Between a robot mower's metal axle and its plastic drive wheel sits a hub piece that passes on the torque. All distances are from the outer face of the axle's bearing.

- Axle: 15 mm diameter, ending at 53 mm, with an M4 thread right across it at 15 mm. An M4 x 35 button-head screw goes through hub and axle there.
- Bearing: only its inner ring, 20.4 mm outside, turns with the axle. Three fixed screw heads, 5.5 mm across on 9 mm washers, stand 3.2 mm high on a radius of 19.3 mm.
- Wheel: its inner face lies at 21 mm. Its hub is 32 mm thick, with a 22.2 mm square hole and two 2.9 x 13 mm tapping screws 17.5 mm either side of the axis, which reach 7 mm past that face.
- Peak torque: 2.5 N m, both ways.
- Sun-warmed to 70 °C.
- 40 a year.

The torque enters by a cross screw and leaves by a square, so this piece is printed solid in ASA, with its bore upright.

Its nose is 20.4 mm across and touches the inner ring alone. From there a 45° cone widens to 44 mm. The cone passes the fixed screw heads with about 3 mm to spare and prints without support.

A flat 19 mm from the axis seats the M4 head. The screw then ends 16 mm out on the far side, with 8.4 mm of it in plastic there. The couple's arm is about 25 mm: 2500 / 25 = 100 N, over 4 x 8.4 mm, is 3 MPa.

The 22 mm square runs the full 32 mm of the wheel's hub; its end is chamfered so that the wheel finds it. The 44 mm body leaves room for two pilot holes, 8.5 mm deep, beside the square. The bore is 15.2 mm, to slide over the axle.

The part in build123d (millimetres):

```python
"""Hub reinforcer. It takes the cross bolt and drives the wheel by a square."""

from build123d import *

UP = (0, 0, 1)
DOWN = (0, 0, -1)
SIDES = LEFT, RIGHT = -1, 1
CUT = Mode.SUBTRACT
PILOT = 2.3
WHEEL_IN = 173
WHEEL_W = 45
DISH = 13
HUB_SQUARE = 22
HUB_SCREW_R = 17.5
CROSS_BOLT = 167
REINFORCER_D, REINFORCER_FLAT = 44, 19
AXLE_D = 15
AXLE_BEARING, AXLE_BEARING_AT = (15, 20.4, 27, 32, 13), 139  # 3002: bore, inner ring, outer ring, outside, width


def seat(at, way=UP, x_dir=None):
    """A place whose z axis points along way."""
    return Plane(origin=at, x_dir=x_dir, z_dir=way).location


HIGH = (Align.CENTER, Align.CENTER, Align.MAX)


def block(x0, x1, y0, y1, z0, z1, mode=Mode.ADD):
    with Locations(((x0 + x1) / 2, (y0 + y1) / 2, (z0 + z1) / 2)):
        Box(abs(x1 - x0), abs(y1 - y0), abs(z1 - z0), mode=mode)


def rods(places, d, start, end, mode=Mode.ADD):
    """A cylinder along the z axis of each place."""
    with Locations(*[p * Pos(0, 0, (start + end) / 2) for p in places]):
        Cylinder(d / 2, abs(end - start), mode=mode)


def lead_in(places, d, size=0.5):
    """A chamfer at the mouth of a bore that lies under each place."""
    with Locations(*places):
        Cone(d / 2 - 0.1, d / 2 + size, size + 0.1, align=HIGH, mode=CUT)


start = AXLE_BEARING_AT + AXLE_BEARING[4]
nose_r, r, length = AXLE_BEARING[1] / 2, REINFORCER_D / 2, WHEEL_IN - start
with BuildPart() as hub:
    with BuildSketch(Plane.XZ):
        Polygon((0, 0), (nose_r, 0), (r, r - nose_r), (r, length), (0, length), align=None)
    revolve(axis=Axis.Z)
    with BuildSketch(Plane.XY.offset(length)):
        RectangleRounded(HUB_SQUARE, HUB_SQUARE, 1.5)
    extrude(amount=WHEEL_W - DISH)
    chamfer(hub.edges().group_by(Axis.Z)[-1], 0.8)
    Hole(AXLE_D / 2 + 0.1)
    lead_in([seat((0, 0, 0), DOWN)], AXLE_D + 0.2, 0.3)
    block(-r, r, -REINFORCER_FLAT, -r, 0, length, CUT)
    rods([seat((0, 0, CROSS_BOLT - start), (0, 1, 0))], 4.2, -r, r, CUT)
    rods([Pos(s * HUB_SCREW_R, 0, length) for s in SIDES], PILOT, 0, -8.5, CUT)

result = hub.part
```
